- Front end of a shower valve's fixed trim: it guides the handle's spindle and closes the column behind it. It is seen beside bright chrome.
- Datum: the front end of the sleeve that carries it, 30 mm outside with an M24 × 1.5 inside thread. Forward is plus.
- A tube, 24 mm outside and 18 mm inside, tightens against the bonnet at −10 mm.
- An escutcheon with a 30.2 mm bore slides along the sleeve. Its front edge, 31 mm outside, must stop against the bonnet at 0.
- Spindle: a 9.95 mm journal, and an 11.6 mm neck from +20 mm forwards. An O-ring of 9.5 × 1.5 mm sits on a 9.7 mm groove floor at +21.5 to +23.5 mm.
- A thrust washer, 12 × 10.2 × 1 mm, lies from +19 to +20 mm. A 16 mm backing washer bears at −10 mm.
- Load: 250 N at +49 mm, sideways, or along the axis either way.
- A fitter must be able to unscrew the column with a spanner.
- Room: the handle starts at +39 mm.
- 12,000 a year.

Side load sets the bearing. With the force 30 mm in front of it, a 10 mm bore running the full 29 mm between the washers takes about 510 N at its front and 260 N at its rear.

The part is turned from C360 brass bar, polished and chromed. The bearing and the O-ring's 12.2 mm bore are made in one chucking, so they share an axis. That bore leaves 1.25 mm for the 1.5 mm cord, a squeeze of 17%. Its mouth opens at 20° to 13 mm, wider than the free ring at 12.7 mm.

A 34 mm collar overlaps the sleeve by 2 mm all round and stops the escutcheon: its back is flat out to 32 mm. The spigot behind it is threaded M24, with a 3 mm relief so that the collar seats. In front, a milled hexagon, 26 mm across flats, takes the spanner. The 23.6 mm nose ends at +25.8 mm and has a fine seam groove.

CAD program (OpenSCAD, mm):

```openscad
/* Bonnet. */

$fn = 96;

eps = 0.01;

COVE_R = 0.5;
THREAD_D = 24;
RELIEF_W = 3;
RELIEF_D = 21.8;
THREAD_CHAMFER = 1;
COLLAR_D = 34;
COLLAR_TOP = 4;
COLLAR_R = 1.8;
COLLAR_BACK_R = 1;
HEX_AF = 26;
HEX_TURNED_D = 30;
HEX_CORNER_R = 1;
HEX_CONE = 30;
NOSE_D = 23.6;
NOSE_Z = 10.6;
SEAM_D = 22.8;
SEAM_Z = 21.4;
SEAM_W = 0.6;
LIP_TOP = 24.6;
LIP_R = 1.6;
BONNET_TOP = 25.8;
RECESS_MOUTH_D = 13;
// the spindle's O-ring runs here, behind a 20 degree lead-in
RECESS_D = 12.2;
RECESS_Z = 19;
RECESS_LEAD = 1.1;
// the bearing is filled with silicone grease
SPIGOT_L = 10;
BEARING_D = 10;

function xy(p) = [p[0], p[1]];

// The arc of radius r that rounds corner p, on the way from a to b.
function fillet(a, p, b, r) =
    let (
        u = (a - p) / norm(a - p),
        v = (b - p) / norm(b - p),
        half = acos(u * v) / 2,
        reach = r / tan(half),
        centre = p + (u + v) / norm(u + v) * r / sin(half),
        start = p + u * reach - centre,
        sweep = sign(cross(-u, v)) * (180 - 2 * half),
        steps = ceil($fn / 4)
    )
    [
        p + u * reach,
        for (i = [1 : steps - 1])
            let (t = sweep * i / steps)
            centre + [start[0] * cos(t) - start[1] * sin(t),
                      start[0] * sin(t) + start[1] * cos(t)],
        p + v * reach
    ];

// A polygon of [x, y] points; a third number rounds that corner.
module rounded_polygon(points) {
    n = len(points);
    polygon([
        for (i = [0 : n - 1])
            let (p = points[i])
            each is_undef(p[2])
                ? [p]
                : fillet(xy(points[(i + n - 1) % n]), xy(p), xy(points[(i + 1) % n]), p[2])
    ]);
}

// Cuts a groove with that floor diameter round the body.
module groove(d, low, width) {
    difference() {
        children();
        translate([0, 0, low])
            linear_extrude(width)
                difference() {
                    circle(r = d);
                    circle(d = d);
                }
    }
}

// The bonnet as turned, before its seam and flats are cut.
module bonnet_blank() {
    hex_top = NOSE_Z - (HEX_TURNED_D - NOSE_D) / 2 * tan(HEX_CONE);
    rotate_extrude()
        rounded_polygon([
            [BEARING_D / 2, -SPIGOT_L],
            [THREAD_D / 2 - THREAD_CHAMFER, -SPIGOT_L],
            [THREAD_D / 2, -SPIGOT_L + THREAD_CHAMFER],
            [THREAD_D / 2, -RELIEF_W],
            [RELIEF_D / 2, -RELIEF_W],
            [RELIEF_D / 2, 0],
            [COLLAR_D / 2, 0, COLLAR_BACK_R],
            [COLLAR_D / 2, COLLAR_TOP, COLLAR_R],
            [HEX_TURNED_D / 2, COLLAR_TOP],
            [HEX_TURNED_D / 2, hex_top],
            [NOSE_D / 2, NOSE_Z, COVE_R],
            [NOSE_D / 2, LIP_TOP, LIP_R],
            [RECESS_MOUTH_D / 2, BONNET_TOP],
            [RECESS_D / 2, BONNET_TOP - RECESS_LEAD],
            [RECESS_D / 2, RECESS_Z],
            [BEARING_D / 2, RECESS_Z]
        ]);
}

module hexagon() {
    offset(r = HEX_CORNER_R)
        offset(delta = -HEX_CORNER_R)
            circle(d = HEX_AF / cos(30), $fn = 6);
}

module waste() {
    translate([0, 0, COLLAR_TOP])
        linear_extrude(NOSE_Z - COLLAR_TOP + eps)
            difference() {
                circle(r = COLLAR_D);
                hexagon();
            }
}

difference() {
    groove(SEAM_D, SEAM_Z, SEAM_W) bonnet_blank();
    waste();
}
```
